- Job: link between shoulder and elbow of a robot arm, standing to one side of the forearm.
- Datum: shoulder axis at z = 0; y = 0 is the forearm's plane.
- Shoulder reducer: output face at y = 74, 138 mm diameter, twelve M10 on a 108 mm circle; its 190 mm case ends at y = 56, a 156 mm collar on it at y = 70.
- Elbow reducer: axis at z = 620, output face at y = 74, 100 mm diameter, eight M8 on a 78 mm circle; its 145 mm case ends at y = 60, a 116 mm collar on it at y = 70.
- Shoulder dampers, 22 × 37 mm, M6 studs, at z = 120: one looks back at y = 21; one looks forward at y = −15 from a steel block, 36 × 50 mm, with an upright 18 × 6 mm tongue and an M10 screw, seated at y = 1, z = 129. Each pushes 21.4 kN once.
- Elbow dampers at y = 83 strike the arm at 88° up and 83° down, 11.4 kN.
- A 22 mm cable guard climbs the outer side.
- Zeroing: a 6 mm gauge pin passes through the arm into the turret, 103 mm from the shoulder axis and 125° back from the top, and another into the elbow housing, 84 mm from the elbow axis and 105° back.
- Each reducer is greased through the arm, by a port on its axis for an M10 × 1 taper plug. An M4 screw holds an earth lug.
- Torque: 690 N m rated, 1,960 peak, in bending or twist.
- Keep it light. 500 a year.

The arm must be light yet stiff in twist, so it is a closed hollow box, sand-cast in A356 and milled from both sides, and from the back for one damper's pocket.

At mid-length it measures about 110 × 49 mm with 7.5 mm walls; two flutes thin the inner wall to 5 mm. At 690 N m the shear there is 690,000 / (2 × 4,100 × 5) = 17 MPa, and 48 at peak. The same section slit open would exceed 100 MPa. The core therefore hangs in just two round holes of 26 mm, their mouths bored to 32 mm and capped afterwards.

Each hub has a 16 mm web that pilots on the reducer's output, with its bolts driven from outside.

The steel block's tongue fits a slot, so its screw is spared the blow's shear. The screw still keeps the block from tilting: the damper pushes 19 mm out from the tongue's middle, and the screw sits 18 mm from the block's edge, so it is pulled with 21.4 × 19 / 18 = 23 kN. That is under half the proof load of an M10 of class 12.9. Two 8 mm ribs behind the lug lead the force into the side walls. A horn behind the elbow hub meets the upward damper. On the outer side, a box at mid-height and both hubs hold the cable clips.

CAD program (CadQuery, mm):

```python
"""Lower arm. J2 is the shoulder's axis, J3 the elbow's; the robot looks toward -x."""

import math
import cadquery as cq

ARM = 620  # J2 to J3
STOCK = 3  # on cast faces that are machined
DRAFT = 1.5
LEAD_IN = 0.5  # at the mouth of each seat
MARK_PIN = 6
PITCH = {4: 0.7, 5: 0.8, 6: 1, 10: 1.5}
TAP_DRILL = {4: 3.3, 5: 4.2, 6: 5, 10: 8.5}
CLEARANCE = {8: 9, 10: 11}
WASHER = {8: (8.4, 16, 1.6), 10: (10.5, 20, 2)}  # ISO 7089: bore, outside, thickness

# Two-stage cycloidal reducers: body, out_z, out_d, out_pcd, out_n, out_screw
CYCLOID_80 = (156, 44, 138, 108, 12, 10)
CYCLOID_25 = (116, 34, 100, 78, 8, 8)
PILOT_DEPTH = 3  # by which a reducer's output enters its link

LOOM_D = 22
CLIP_WIDE, CLIP_REACH = 15, 19  # harness clip; its reach is from the bundle to the screw
DAMPER, DAMPER_PROUD = (22, 37, 6, 6), 15  # one-shot crash damper, sized like a buffer; it stands so far out of its pocket
BUFFER = (20, 25, 6, 6)  # a lighter one, which stands free on the elbow's lug as the buffer of J3
J2_SEAT = 30
J2_MARK, J3_MARK = (103, 125), (84, 105)  # holes for the gauge pin: radius, degrees back from the top
ARM_ROWS = [(25, 86, 61, 100), (70, 81, 59, 99), (120, 75, 53, 98), (170, 68, 48, 96), (225, 61, 43, 92), (280, 56, 41, 90),
            (340, 55, 41, 90), (405, 55, 41, 90), (470, 57, 45, 95), (520, 63, 55, 101), (565, 68, 63, 104), (605, 70, 65, 106)]
ARM_PARTING, ARM_WALL, ARM_EDGE = 74, 7.5, (16, 11)
SHOULDER_HUB, ELBOW_HUB = (95, 58, 102), (76, 62, 108)  # radius, inner face, outer face
HUB_WEB, HUB_DIMPLE = 16, (40, 5, 1)  # a dimple round each grease port: across, deep inside, deep outside
FLUTE_X, FLUTE = 14, (20, 2.5)
CLAMP_BOX, CLAMP_Z, CLAMP_Y = (72, 116), 318, 144
CLAMP_WALL, CLAMP_SEAT, CLAMP_HOLES, ARM_EARTH_X = 6, 102, (54, 44), 21
ARM_PAD_X, ARM_PAD_Y, ARM_PAD_Z, ARM_PAD_L = 44, 40, 332, 72
CORE_HOLES, CORE_CAP, CORE_RIM = [(180, 99), (455, 97)], (32, 8, 1.5), 52  # z and face of each; DIN 443 cap: across, high, wall
ARM_LUG = (36, 50)
ARM_LUG_Z = 129
ARM_LUG_Y = 1
STOP_SCREW_UP = 11
DAMPER_DROP = 9
BACK_DAMPER_Y = 21  # in the lug itself
TONGUE, LUG_RIB, LUG_RIB_PITCH = (18, 6), 8, 28  # the block's tongue takes the blow
J3_END, HORN, HORN_Y = 88, (112, 14), (69, 99)  # J3 where its upper buffer meets the horn; the horn's reach and tip
CLIP_Z = (76, 557)  # of the harness clips on the hubs
MARK_PAD = (6, 12)  # the gauge pins' bosses, to each side of the parting
J3_SEAT = 40
ELBOW_LUG = (-124, -81, 109)


def facing(way, x=0, y=0, z=0):
    """The face through a point that looks along way, seen from outside with z up."""
    normal, right = {"+X": ((1, 0, 0), (0, 1, 0)), "+Y": ((0, 1, 0), (-1, 0, 0)), "-Y": ((0, -1, 0), (1, 0, 0))}[way]
    return cq.Plane(origin=(x, y, z), xDir=right, normal=normal)


def polar(radius, degrees):
    return radius * math.cos(math.radians(degrees)), radius * math.sin(math.radians(degrees))


def circle_of(pcd, count, start=0):
    return [polar(pcd / 2, start + k * 360 / count) for k in range(count)]


def corners(wide, high):
    return [(u * wide / 2, v * high / 2) for u, v in ((1, 1), (-1, 1), (-1, -1), (1, -1))]


def turned(outline):
    """The solid about z of an outline (radius, height)."""
    return cq.Workplane("XZ").polyline(outline).close().revolve(360, (0, 0, 0), (0, 1, 0)).val()


def cone(face, foot, tip, height):
    """Stands on a face, with these radii."""
    return cq.Solid.makeCone(foot, tip, height, face.origin, face.zDir)


def seat_bore(face, steps):
    """A stepped bore into a face, each step (diameter, depth from the face) with a lead-in."""
    outline, top = [(0, 0)], 0
    for d, depth in steps:
        outline += [(d / 2 + LEAD_IN, -top), (d / 2, -top - LEAD_IN), (d / 2, -depth)]
        top = depth
    return turned(outline + [(0, -top)]).moved(cq.Location(face))


def spot_face(face, d, height):
    """What is milled off over a face, up to that height."""
    return cq.Workplane(face).circle(d / 2).extrude(height)


def bored(face, spots, d, depth):
    return cq.Workplane(face).pushPoints(spots).circle(d / 2).extrude(-depth)


def tapped(face, spots, m, depth):
    """Blind threads into a face, with the drill's point below."""
    drill, end = TAP_DRILL[m] / 2, depth + 3 * PITCH[m]
    point = drill * math.tan(math.radians(20))
    tool = turned([(0, 0), (m / 2, 0), (m / 2, -depth), (drill, -depth), (drill, -end), (0, -end - point)])
    return cq.Workplane(face).pushPoints(spots).eachpoint(lambda at: tool.moved(at), True)


def drafted(outline, face, height, draft=DRAFT):
    """An outline on a face, drawn out with draft."""
    tip = outline.offset2D(-abs(height) * math.tan(math.radians(draft)), "intersection")[0]
    return cq.Solid.makeLoft([outline, tip.moved(cq.Location((0, 0, height)))]).moved(cq.Location(face))


def rounded(points, radii):
    """A polygon with a radius at each corner."""
    face = cq.Face.makeFromWires(cq.Wire.makePolygon([cq.Vector(*p) for p in points], close=True))
    for point, radius in zip(points, radii):
        if radius:
            corner = min(face.Vertices(), key=lambda v: (v.Center() - cq.Vector(*point)).Length)
            face = face.fillet2D(radius, [corner])
    return face.outerWire()


def rounded_rect(wide, high, radius):
    return rounded(corners(wide, high), [radius] * 4)


GREASE_PORT = 10  # for a DIN 906 plug
CLIP_SPOT = (CLIP_REACH, 0)


def mark_spot(mark):
    """Of a gauge pin's hole, as seen from -y."""
    return polar(mark[0], 90 - mark[1])


def mark_hole(mark, z):
    return bored(facing("-Y", y=ARM_PARTING - MARK_PAD[0], z=z), [mark_spot(mark)], MARK_PIN, sum(MARK_PAD))


def mark_pad(mark):
    """The outline of the boss round that hole."""
    radius, back = mark
    middle = polar(radius - MARK_PIN, 90 - back)
    return cq.Workplane("XY").pushPoints([middle]).slot2D(4.4 * MARK_PIN, 2.4 * MARK_PIN, 90 - back).val()


def hub_features(reducer, seat, hub, z):
    """A hub of the arm takes a reducer's output, and clears its case."""
    body, out_z, out_d, out_pcd, out_n, out_screw = reducer
    radius, inner, outer = hub
    out, web = seat + out_z, seat + out_z + HUB_WEB
    return [
        spot_face(facing("-Y", y=inner, z=z), 2 * radius + 6, 10),
        seat_bore(facing("-Y", y=inner, z=z), [(body + 3, out - PILOT_DEPTH - inner), (out_d, out - inner)]),
        spot_face(facing("+Y", y=web, z=z), out_pcd + WASHER[out_screw][1] + 2, STOCK),
        bored(facing("+Y", y=web, z=z), circle_of(out_pcd, out_n, 180 / out_n), CLEARANCE[out_screw], HUB_WEB),
        bored(facing("+Y", y=web - HUB_DIMPLE[2], z=z), [(0, 0)], GREASE_PORT, HUB_WEB - sum(HUB_DIMPLE[1:])),
    ]


def damper_seat(x, y, z):
    """A pocket that guides a crash damper as it folds, and the thread in its floor."""
    d, long, m, stud = DAMPER
    deep = long - DAMPER_PROUD
    return [bored(facing("+X", x, y, z), [(0, 0)], d + 1, deep), tapped(facing("+X", x - deep, y, z), [(0, 0)], m, stud + 1)]


LUG_FACE, CLAMP_FACE = facing("-Y", y=ARM_LUG_Y, z=ARM_LUG_Z), facing("+Y", y=CLAMP_Y, z=CLAMP_Z)
SLOT_FLOOR = facing("-Y", y=ARM_LUG_Y + TONGUE[1] + 0.5, z=ARM_LUG_Z)
CLAMP_SCREWS = corners(*CLAMP_HOLES)
LOWER_ARM = [
    *hub_features(CYCLOID_80, J2_SEAT, SHOULDER_HUB, 0),
    *hub_features(CYCLOID_25, J3_SEAT, ELBOW_HUB, ARM),
    # lug: face, slot and screw
    cq.Workplane(LUG_FACE).rect(ARM_LUG[0] + 8, ARM_LUG[1] + 8).extrude(STOCK),
    cq.Workplane(SLOT_FLOOR).slot2D(ARM_LUG[1] + TONGUE[0] + 6, TONGUE[0], 90).extrude(TONGUE[1] + 0.5),
    tapped(SLOT_FLOOR, [(0, STOP_SCREW_UP)], 10, 21),
    *damper_seat(ARM_LUG[0] / 2 + 1, BACK_DAMPER_Y, ARM_LUG_Z - DAMPER_DROP),
    mark_hole(J2_MARK, 0),
    mark_hole(J3_MARK, ARM),
    *[seat_bore(facing("+Y", y=y, z=z), [(CORE_CAP[0], CORE_CAP[1] + 1)]) for z, y in CORE_HOLES],
    # clamp box: face and screws
    cq.Workplane(CLAMP_FACE).rect(CLAMP_BOX[0] + 10, CLAMP_BOX[1] + 10).extrude(STOCK),
    tapped(CLAMP_FACE, CLAMP_SCREWS, 5, 10),
    # harness clips on the shoulder, the elbow and in the box
    tapped(facing("+Y", y=SHOULDER_HUB[2], z=CLIP_Z[0]), [CLIP_SPOT], 5, 10),
    tapped(facing("+Y", y=ELBOW_HUB[2], z=CLIP_Z[1]), [CLIP_SPOT], 5, 10),
    tapped(facing("+Y", y=CLAMP_SEAT, z=CLAMP_Z), [CLIP_SPOT], 5, 10),
    # earth lug
    tapped(facing("+Y", ARM_EARTH_X, CLAMP_SEAT, CLAMP_Z), [(0, 0)], 4, 8),
]


def arm_section(z, half, inner, outer, inset=0):
    half, inner, outer = half - inset, inner + inset, outer - inset
    lean = math.tan(math.radians(2))
    near, far = half - lean * (ARM_PARTING - inner), half - lean * (outer - ARM_PARTING)
    edge = [min(ARM_EDGE[0], 0.75 * (ARM_PARTING - inner + inset)) - 0.7 * inset, ARM_EDGE[1] - 0.7 * inset]
    points = [(near, inner), (half, ARM_PARTING), (far, outer), (-far, outer), (-half, ARM_PARTING), (-near, inner)]
    return rounded(points, [edge[0], 0, edge[1], edge[1], 0, edge[0]]).moved(cq.Location((0, 0, z)))


def horn():
    """On the back of the elbow's hub, with its face where the upper J3 buffer arrives."""
    face, (reach, tip) = ELBOW_LUG[1] + BUFFER[1] - 1.5, HORN
    outline = rounded([(-5, ELBOW_HUB[0] - 4), (face + tip, reach), (face, reach), (face, 28)], [0, 6, 3, 0])
    return outline.rotate(cq.Vector(0, 0, 0), cq.Vector(0, 0, 1), -J3_END)


def clamp_box():
    """Stands on the arm's closed wall; the loom passes through its notched ends, and is clipped on the bridge inside."""
    wide, long = CLAMP_BOX
    foot, floor = ARM_ROWS[6][3] - 4, ARM_ROWS[6][3] + 1
    outside = cq.Workplane("XY").slot2D(long + 4, wide + 4, 90).val()
    room = (
        cq.Sketch()
        .slot(long - wide, wide - 2 * CLAMP_WALL - 3, angle=90)
        .push(CLAMP_SCREWS)
        .circle(7.5, mode="s")
        .reset()
        .clean()
        .vertices()
        .fillet(3)
        .reset()
        .faces()
        .val()
        .outerWire()
    )
    bridge = cq.Workplane("XY").rect(wide - CLAMP_WALL, CLIP_WIDE + 2).val()
    half = LOOM_D / 2 + 2
    notch = rounded([(half, CLAMP_SEAT + 1), (half + 2, CLAMP_Y + 6), (-half - 2, CLAMP_Y + 6), (-half, CLAMP_SEAT + 1)], [half - 2, 0, 0, half - 2])
    return (
        cq.Workplane(obj=drafted(outside, facing("+Y", y=foot, z=CLAMP_Z), CLAMP_Y + STOCK - foot))
        .cut(drafted(room, facing("+Y", y=floor, z=CLAMP_Z), CLAMP_Y + STOCK + 1 - floor, -DRAFT))
        .union(drafted(bridge, facing("+Y", y=floor - 1, z=CLAMP_Z), CLAMP_SEAT - floor + 1, 3))
        .cut(cq.Workplane("XY").add(notch).toPending().extrude(long, both=True).translate((0, 0, CLAMP_Z)))
    )


def arm_skin():
    skin = cq.Workplane(obj=cq.Solid.makeLoft([arm_section(*row) for row in ARM_ROWS]))
    for x in (-FLUTE_X, FLUTE_X):  # two flutes down the inner side
        rows = ARM_ROWS[2:-1]
        depths = [-1, *[FLUTE[1]] * (len(rows) - 2), -1]
        skin = skin.cut(cq.Solid.makeLoft([
            cq.Wire.makeEllipse(FLUTE[0] / 2 + 2, 6, cq.Vector(x, inner - 6 + deep, z), cq.Vector(0, 0, 1), cq.Vector(1, 0, 0))
            for (z, _, inner, _), deep in zip(rows, depths)
        ]))
    for (radius, inner, outer), reducer, seat, z in ((SHOULDER_HUB, CYCLOID_80, J2_SEAT, 0), (ELBOW_HUB, CYCLOID_25, J3_SEAT, ARM)):
        _, out_z, out_d, out_pcd, _, out_screw = reducer
        out, well = seat + out_z, out_pcd / 2 + out_screw + 3
        hub = rounded([(0, inner - STOCK), (radius - 0.35, inner - STOCK), (radius, ARM_PARTING), (radius - 1, outer), (0, outer)], [0, 0, 0, 7, 0])
        skin = (
            skin.union(cq.Workplane("XY").add(hub).toPending().revolve(360, (0, 0, 0), (0, 1, 0)).translate((0, 0, z)))
            .cut(cone(facing("+Y", y=out + HUB_WEB + STOCK, z=z), well, well + 2, 30))  # well for the bolts' heads
            .cut(cone(facing("-Y", y=out - STOCK, z=z), out_d / 2 - STOCK, out_d / 2 + 2, 30))
        )
        for face in (facing("-Y", y=out + HUB_DIMPLE[1], z=z), facing("+Y", y=out + HUB_WEB - HUB_DIMPLE[2], z=z)):
            skin = skin.cut(cone(face, HUB_DIMPLE[0] / 2 - 1, HUB_DIMPLE[0] / 2 + 1, 10))
    for mark, z in ((J2_MARK, 0), (J3_MARK, ARM)):
        for height in (MARK_PAD[0], -MARK_PAD[1]):
            skin = skin.union(drafted(mark_pad(mark), facing("-Y", y=ARM_PARTING, z=z), height))
    for y in HORN_Y:
        skin = skin.union(drafted(horn(), facing("-Y", y=ARM_PARTING, z=ARM), ARM_PARTING - y))
    for z, y in CORE_HOLES:  # their rims
        skin = skin.union(cone(facing("+Y", y=y - 10, z=z), CORE_RIM / 2 + 5, CORE_RIM / 2, 10))
    skin = skin.union(clamp_box())
    for x in (-ARM_PAD_X, ARM_PAD_X):  # pads on both edges
        skin = skin.union(drafted(rounded_rect(21, ARM_PAD_L, 9), facing("-Y", x, ARM_PARTING - 8, ARM_PAD_Z), ARM_PARTING - 8 - ARM_PAD_Y))
    # lug for the J2 stop, on its foot
    skin = skin.union(drafted(rounded_rect(ARM_LUG[0] + 16, ARM_LUG[1] + 12, 9), facing("-Y", y=57, z=ARM_LUG_Z + 2), 24, 4))
    return skin.union(drafted(rounded_rect(ARM_LUG[0] + 2, ARM_LUG[1] + 2, 4), facing("-Y", y=36, z=ARM_LUG_Z), 36 - ARM_LUG_Y + STOCK))


def arm_room():
    room = cq.Workplane(obj=cq.Solid.makeLoft([arm_section(*row, inset=ARM_WALL) for row in ARM_ROWS[1:-1]]))
    for z, radius in ((0, SHOULDER_HUB[0] + 4), (ARM, ELBOW_HUB[0] + 4)):
        room = room.cut(cq.Workplane(facing("+Y", z=z)).circle(radius).extrude(150))
    for way in (1, -1):  # ribs take the stop's blow to the side walls
        rib = cq.Workplane("XY").box(2 * SHOULDER_HUB[0], 2 * (ARM_PARTING + 1), LUG_RIB)
        room = room.cut(rib.translate((0, 0, ARM_LUG_Z + way * LUG_RIB_PITCH / 2)))
    for z, y in CORE_HOLES:  # the core hangs in two small round holes, so that the section stays closed
        face = facing("+Y", y=y + 1, z=z)
        room = room.cut(bored(face, [(0, 0)], CORE_RIM, CORE_CAP[1] + ARM_WALL + 1))
        room = room.union(bored(face, [(0, 0)], CORE_CAP[0] - 2 * STOCK, y + 1 - ARM_PARTING))
    return room


arm = arm_skin().cut(arm_room())
for feature in LOWER_ARM:
    arm = arm.cut(feature)

result = arm
```
